Four of these hold an aluminium pump stack together, so we need 12,000 a year. Measure from the top of the washer under the head. The stack has 11 mm holes and is 195 deep to the mouth of an M10 x 1.5 thread in cast aluminium. Two of the threads are blind, with 23 of thread in a 25.3 deep hole. The other two go through after 21, and nothing may stand out in front.

Each bolt is tightened to 27 kN. Oil pressure then tries to part the joints with 13 kN a bolt. When the pump warms to 80 °C the aluminium outgrows the steel, and the pull rises to about 35 kN. The washer is 20 across, and the bolt is tightened from behind with a hand tool.

Thread depth settles the length. At 215 under the head, 20 mm engages, two diameters, which suits a soft aluminium thread. A 220 bolt would run out of thread in the blind holes and stand 4 out of the through ones; a 210 would engage only 15. Since 215 is not a stock length, the bolt is cold headed to order, and 12,000 a year supports that.

The hot pull of 35 kN on the thread's 58 mm² is 600 MPa, before the bolt's share of the oil load. Class 8.8 yields at 640, too close. I take 42CrMo4, hardened and tempered to class 12.9, then blackened.

The thread is rolled over the last 32, which leaves 12 free outside the hole, and a 1 mm point starts it. The head is 16 across and 10 high with an 8 mm hexagon socket, and a 0.4 fillet eases the corner under it.

The model, in OpenSCAD:

```openscad
// Tie bolt.

$fn = 96;

BOLT_D = 10;
BOLT_L = 215;
BOLT_POINT = 1;

// ISO 4762
HEAD_D = 16;
HEAD_H = 10;
HEAD_CHAMFER = 1;
HEAD_FILLET = 0.4;
SOCKET_AF = 8;
SOCKET_DEPTH = 5.5;

eps = 0.01;

// Half section, with the underside of the head at y = 0
module bolt_profile() {
    fillet_steps = 12;
    polygon(concat(
        [
            [0, -BOLT_L],
            [BOLT_D / 2 - BOLT_POINT, -BOLT_L],
            [BOLT_D / 2, -BOLT_L + BOLT_POINT]
        ],
        [
            for (i = [0 : fillet_steps])
                let (a = 180 - 90 * i / fillet_steps)
                [
                    BOLT_D / 2 + HEAD_FILLET * (1 + cos(a)),
                    HEAD_FILLET * (sin(a) - 1)
                ]
        ],
        [
            [HEAD_D / 2, 0],
            [HEAD_D / 2, HEAD_H - HEAD_CHAMFER],
            [HEAD_D / 2 - HEAD_CHAMFER, HEAD_H],
            [0, HEAD_H]
        ]
    ));
}

module socket() {
    translate([0, 0, HEAD_H - SOCKET_DEPTH])
        cylinder(r = SOCKET_AF / 2 / cos(30), h = SOCKET_DEPTH + eps, $fn = 6);
}

module bolt() {
    difference() {
        rotate_extrude() bolt_profile();
        socket();
    }
}

bolt();
```
